Each cell of a water electrolyser needs its oxygen side sealed: water kept in at 3 bar, and hydrogen at 30 bar kept inside two manifolds that pass through. The seal lies in grooves of a silicon wafer. Dimensions are from the wafer's centre.

- Ring grooves round the manifolds at (-67, 53) and (67, -53): middle radius 5 mm, 1.8 wide, 0.4 deep. The membrane lies 0.7 above their floor.
- Outer groove: 1.8 wide, 0.62 deep, its middle 78 from both centre lines, stepping inward at a radius of 5.1 round the dowels at (-71, 69), (71, -69) and (65, 75), and alike at (-65, -75), where there is no dowel. A film covers it at the wafer's face.
- A groove 1.3 wide and 0.62 deep joins each ring groove to the outer one, at y = 53 and -53.
- The wet membrane must not be dented.
- Deionised water and oxygen, up to 80 °C.
- It has to be quick to lay: 10,400 are needed a year.

Three loose loops in every cell would be slow to lay and easy to forget, so I make the seal one piece. Two short ties, 0.8 wide, run in the joining grooves and link the rings to the outer bead.

EPDM suits hot water, and compression moulding suits both the shape and 10,400 pieces a year. Rings and bead are 1.2 wide in grooves of 1.8, which leaves the rubber room to spread. The rings are 0.9 high. With 0.025 of transfer film under the foot they are squeezed by 24% in their 0.7. The bead is 0.8 high in 0.62, a squeeze of 25%. Its foot lies 0.22 lower than the rings', to match the deeper groove.

Bevels of 0.35 on both sides leave a flat crest 0.5 wide, which presses on the membrane without cutting into it.

CAD program (FreeCAD, mm):

```python
"""Anode seal."""

import math

import FreeCAD as App
import Part
from FreeCAD import Vector

CELL = 162
DOWEL_X, DOWEL_Y = 71, 69  # the pair, from the wafer's centre
KEY_X, KEY_Y = 65, 75  # the third
DOWEL_HOLE = 4.2  # in wafers, films and pads
GROOVE_DEPTH = 0.4
PORT_X = -67
GAS_PORT_Y = 53
GAS_MANIFOLD_D = 6
SEAL_W = 1.2
LIP_T, BEAD_T = 0.9, 0.8  # heights within 0.03
CREST_BEVEL = 0.35  # leaves a flat crest, which doesn't dent the wet membrane
BEAD_DEPTH = 0.62  # grooves of bead and ties; a groove in the wafer's other face lies behind them only where it crosses the ties
BEAD_INSET = 3  # from the wafer's edge and the dowel holes to the middle of the bead
RING_OFFSET = 2
SEAL_BEND = 2.5  # least radius at the middle of a lip or bead
TIE_W, TIE_BEVEL, TIE_PLAY = 0.8, 0.2, 0.25  # short, narrow beads that make the seal one piece


def both_halves(points):
    return [*points, *[(-x, -y) for x, y in points]]


GAS_PORTS = both_halves([(PORT_X, GAS_PORT_Y)])
ANODE_TIE = (BEAD_INSET - CELL / 2, PORT_X - GAS_MANIFOLD_D / 2 - RING_OFFSET, GAS_PORT_Y)  # from x, to x, at y


def rounded_outline(arcs):
    """A face bounded by arcs (x, y, radius, from angle, to angle) and the straight lines between them."""
    curves = []
    for x, y, radius, start, end in arcs:
        angles = [math.radians(a) for a in (start, (start + end) / 2, end)]
        curves.append([Vector(x + radius * math.cos(a), y + radius * math.sin(a), 0) for a in angles])
    edges = []
    for i, points in enumerate(curves):
        edges.append(Part.Arc(*points).toShape())
        edges.append(Part.LineSegment(points[2], curves[(i + 1) % len(curves)][0]).toShape())
    return Part.Face(Part.Wire(edges))


def bead_loop_sketch(grown=0):
    """What the middle of the bead encloses, grown all round. It gives way to the dowels, and is alike in both halves."""
    edge, berth = CELL / 2 - BEAD_INSET + grown, DOWEL_HOLE / 2 + BEAD_INSET - grown
    bend = SEAL_BEND + grown
    half = [
        (bend - edge, DOWEL_Y - berth - bend, bend, 180, 90),
        (-DOWEL_X, DOWEL_Y, berth, 270, 360),
        (berth - DOWEL_X + bend, edge - bend, bend, 180, 90),
        (KEY_X - berth - bend, edge - bend, bend, 90, 0),
        (KEY_X, KEY_Y, berth, 180, 270),
        (edge - bend, KEY_Y - berth - bend, bend, 90, 0),
    ]
    return rounded_outline(half + [(-x, -y, r, start + 180, end + 180) for x, y, r, start, end in half])


def anode_lips_sketch(grown=0):
    """What the middles of the anode's lips enclose, grown all round: the gas manifolds."""
    radius = GAS_MANIFOLD_D / 2 + RING_OFFSET + grown
    return Part.makeCompound([Part.Face(Part.Wire(Part.makeCircle(radius, Vector(x, y, 0)))) for x, y in GAS_PORTS])


def band_sketch(enclosed, width):
    return enclosed(width / 2).cut(enclosed(-width / 2))


def ties_sketch(start, end, y, play=0):
    """The ties' grooves, made smaller by play. They reach to the middle of a lip, whose other half keeps an unbroken floor."""
    radius = TIE_W / 2 + TIE_PLAY - play
    reach = (end - start) / 2 - play - radius
    return Part.makeCompound([
        rounded_outline([(cx + reach, cy, radius, -90, 90), (cx - reach, cy, radius, 90, 270)])
        for cx, cy in both_halves([((start + end) / 2, y)])
    ])


def ridge(sketch, height, bevel, foot=0):
    """Lips, beads or ties with their flat feet at z = foot and their crests towards +z."""
    rubber = []
    for face in sketch.Faces:
        solid = face.extrude(Vector(0, 0, height))
        crest = [e for e in solid.Edges if e.CenterOfMass.z > height - 0.01]
        rubber.append(solid.makeChamfer(bevel, crest).translated(Vector(0, 0, foot)))
    return rubber


bead_foot = GROOVE_DEPTH - BEAD_DEPTH
lips = ridge(band_sketch(anode_lips_sketch, SEAL_W), LIP_T, CREST_BEVEL)
ties = ridge(ties_sketch(*ANODE_TIE, TIE_PLAY), BEAD_T, TIE_BEVEL, bead_foot)
bead = ridge(band_sketch(bead_loop_sketch, SEAL_W), BEAD_T, CREST_BEVEL, bead_foot)

result = bead[0].multiFuse(ties + lips).removeSplitter()
Part.show(result)
```
